A drive unit hangs under a trolley shelf from one removable carrier. Positions are from the shelf's middle and underside. The rim's outer faces lie 177.5 mm to front and rear, and its top 25 mm up. Stiffeners leave 186 mm of width free underneath. The carrier bears on three 4 mm rubber pads, squeezed to 3.5 mm, one 135 mm forward and two 158 mm back, and is clamped against the front rim, 22 mm right and 15 mm up.

It holds a link bracket 160 mm forward (two M5 screws 28 mm apart), a stop at the front (two M4 studs 19 and 2 mm left, 14 mm up), a travel-limit screw (M5, 70 mm forward), two rear uprights (M4, 60 mm either side, 22 and 33 mm down) and a pedal pivot (M6, rear middle, 28 mm down). When the unit hits a wall, a buffer pushes up with 600 N 20 mm forward, while the bracket pulls down with 560 N and back with 400 N. Twenty a year.

The wall hit sizes this part. Buffer and bracket act as a couple, which the rear pads and the front clamp resist. About 300 N at the rear pads, 178 mm behind the buffer, gives 53.4 N m. The plate is about 95 mm wide there, so at 4 mm thick it sees 53,400/252 = 212 MPa. Mild steel S235 just takes that; folding-grade aluminium of the same thickness would yield.

It is one laser-cut plate with two folds. The front flange stands up before the rim, so a hit from ahead pushes it against the shelf, not away from it. The rear flange hangs down to carry uprights and pedal.

In plan it is 67 mm wide at the front, enough for stop and clamp side by side, and widens to 140 mm for the uprights. The holes are drilled after folding, since those near the bends would be pulled out of shape. Powder coating keeps off mop water.

CAD program (build123d, mm):

```python
"""Saddle. Lies under the shelf. The origin is on the floor below the shelf's middle: the shelf's underside is at z = 240, the front at -y, the right at +x."""

import math
from build123d import *

DEPTH = 375
TUBE = 20
LEG_Y = 167.5
SHELF_Z = 240
RIM_Y = LEG_Y + TUBE / 2
PLATE_T, PLATE_R = 4, 5  # thickness and inside bend radius
PAD = (50, 20, 4)
UPPER_Y = -160
LIMIT_Y = -70
CLEVIS_PITCH = 28
SADDLE_LEFT, SADDLE_RIGHT, SADDLE_UP, SADDLE_DOWN = -25, 42, 262, 200
SADDLE_NECK_Y, SADDLE_WIDE_Y = -120, 145
PAD_SQUEEZE = 0.5
UPRIGHT = 25
UPRIGHT_X = 45
UPRIGHT_PLAY = 3
UPRIGHT_HOLE_X = 15
UPRIGHT_HOLE_ZS = (7, 18)
FINGER_STUD_XS = (-19, -2)
FINGER_STUD_Z = 254
LIFT_Z = 212
LIFT_SCREW_HOLE = 6.2
SADDLE_Z = SHELF_Z - PAD[2] + PAD_SQUEEZE - PLATE_T  # underside
FINGER_Y = -RIM_Y - PLATE_T  # front face of the front flange, where the stop sits
UPRIGHT_Y = RIM_Y + UPRIGHT_PLAY
CLEAR = {3: 3.4, 4: 4.5, 5: 5.5, 6: 6.6}
SIDES = (-1, 1)


def bent(points, t, r):
    """Section of a sheet t thick, bent with inside radius r. The points run along one face, with the metal on their left."""
    corners = [Vector(*p) for p in points]
    ways = [(b - a).normalized() for a, b in zip(corners, corners[1:])]
    lefts = [Vector(-w.Y, w.X) for w in ways]
    with BuildSketch() as section:
        with BuildLine():
            for depth in (0, t):
                here = corners[0] + lefts[0] * depth
                for k, corner in enumerate(corners[1:-1]):
                    turn = math.atan2(ways[k].cross(ways[k + 1]).Z, ways[k].dot(ways[k + 1]))
                    radius = r + t if turn > 0 else r
                    back = radius * abs(math.tan(turn / 2))
                    start, end = corner - ways[k] * back + lefts[k] * depth, corner + ways[k + 1] * back + lefts[k + 1] * depth
                    if (start - here).length > 1e-6:
                        Line(here, start)
                    TangentArc(start, end, tangent=ways[k])
                    here = end
                Line(here, corners[-1] + lefts[-1] * depth)
            Line(corners[0], corners[0] + lefts[0] * t)
            Line(corners[-1], corners[-1] + lefts[-1] * t)
        make_face()
    return section.sketch


UPRIGHT_SCREWS = [(s * (UPRIGHT_X + UPRIGHT_HOLE_X), SADDLE_DOWN + z) for s in SIDES for z in UPRIGHT_HOLE_ZS]

top, stern, wide = SADDLE_Z + PLATE_T, UPRIGHT_Y - PLATE_T, UPRIGHT_X + UPRIGHT
with BuildPart() as saddle:
    extrude(Plane.YZ * bent([(FINGER_Y, SADDLE_UP), (FINGER_Y, SADDLE_Z), (stern, SADDLE_Z), (stern, SADDLE_DOWN)], PLATE_T, PLATE_R), amount=wide, both=True)
    with BuildSketch():
        Polygon((SADDLE_LEFT, -DEPTH), (SADDLE_RIGHT, -DEPTH), (SADDLE_RIGHT, SADDLE_NECK_Y), (wide, SADDLE_WIDE_Y), (wide, DEPTH), (-wide, DEPTH), (-wide, SADDLE_WIDE_Y), (SADDLE_LEFT, SADDLE_NECK_Y), align=None)
    extrude(amount=2 * top, mode=Mode.INTERSECT)
    with Locations((0, UPPER_Y, top)), GridLocations(CLEVIS_PITCH, 0, 2, 1):
        Hole(CLEAR[5] / 2, PLATE_T)
    with Locations((0, LIMIT_Y, top)):
        Hole(5 / 2, PLATE_T)
    with Locations(*[Location((x, FINGER_Y, FINGER_STUD_Z), (90, 0, 0)) for x in FINGER_STUD_XS]):
        Hole(4 / 2, PLATE_T)  # for flush clinch studs
    with Locations(*[Location((x, UPRIGHT_Y, z), (-90, 0, 0)) for x, z in UPRIGHT_SCREWS]):
        Hole(4 / 2, PLATE_T)
    with Locations(Location((0, UPRIGHT_Y, LIFT_Z), (-90, 0, 0))):
        Hole(LIFT_SCREW_HOLE / 2, PLATE_T)

result = saddle.part
```
